Robot arm servos have to be screwed against flat walls, but the threads lie in sunken faces, so something must carry the clamping force across the step; twelve sets are needed a year. With the origin on the output axis and the case running toward -y, the sunken face lies 17.5 mm from the servo's mid-plane and has M2.5 threads at (±17.3, -26) and (±11, -44.3), while a cover 28 mm wide rises to 20.5 mm and ends at y = -41. The wall begins at y = -20.5 mm or lower, the case is 40.2 mm wide and ends at y = -47.1, and the servo gives up to 5.7 N m.

Four loose washers would fill the step, but they would have to be held in line while the servo slides between its walls. One U-shaped plate does the same job and can be bonded to the case beforehand.

It is laser cut from 3.04 mm 5052-H32. The step is 3.0 mm, so at its nominal thickness the plate stands 0.04 mm proud and the wall clamps on it, not on the servo's cover. But such sheet varies by about 0.1 mm, and a plate of 2.94 mm would leave the cover 0.06 mm proud. Before bonding, a straightedge is therefore laid across plate and cover; where it touches the cover, 0.1 mm brass foil goes under the plate at all four holes.

The U leaves 0.3 mm round the cover. Its legs are 6.1 mm wide and its foot 7.3 mm, which keeps at least 1.5 mm of metal beside each 2.9 mm hole; the holes are drilled in a jig. The legs stop at y = -21, about where the wall begins. Outside, the plate is 40.8 mm wide and ends at y = -48.6, just past the case.

The part in build123d (millimetres):

```python
"""Large shim; z = 0 lies on the servo's sunken face."""

from collections import namedtuple
from build123d import *

R = 2
PLATE = 3.04
CLEAR = {2: 2.4, 2.5: 2.9, 3: 3.4, 4: 4.5, 5: 5.5}
Servo = namedtuple("Servo", "width length top lug case face cover cover_end disc circle thread lugs")
LARGE = Servo(40.2, 61.1, 14, 17.5, 20.5, 22, 14, -41, 26, 22, 2.5, ((17.3, -4), (17.3, -26), (11, -44.3)))
COVER_PLAY = 0.3


def pair(*points):
    """The points and their mirror images."""
    return [(side * u, v) for u, v in points for side in (-1, 1)]


def span(u0, u1, v0, v1, mode=Mode.ADD):
    with Locations(((u0 + u1) / 2, (v0 + v1) / 2)):
        Rectangle(abs(u1 - u0), abs(v1 - v0), mode=mode)


def holes(points, d):
    with Locations(*points):
        Circle(d / 2, mode=Mode.SUBTRACT)


FAR_LUGS = pair(*LARGE.lugs[1:])
servo = LARGE
lugs = FAR_LUGS
half = LARGE.face - R + 0.4
top = -21

window = servo.cover + COVER_PLAY
with BuildPart() as shim:
    with BuildSketch():
        span(-half, half, servo.top - servo.length - 1.5, top)
        span(-window, window, servo.cover_end - COVER_PLAY, top, Mode.SUBTRACT)
        fillet(vertices(), 1)
        holes(lugs, CLEAR[2.5])
    extrude(amount=PLATE)

result = shim.part
```
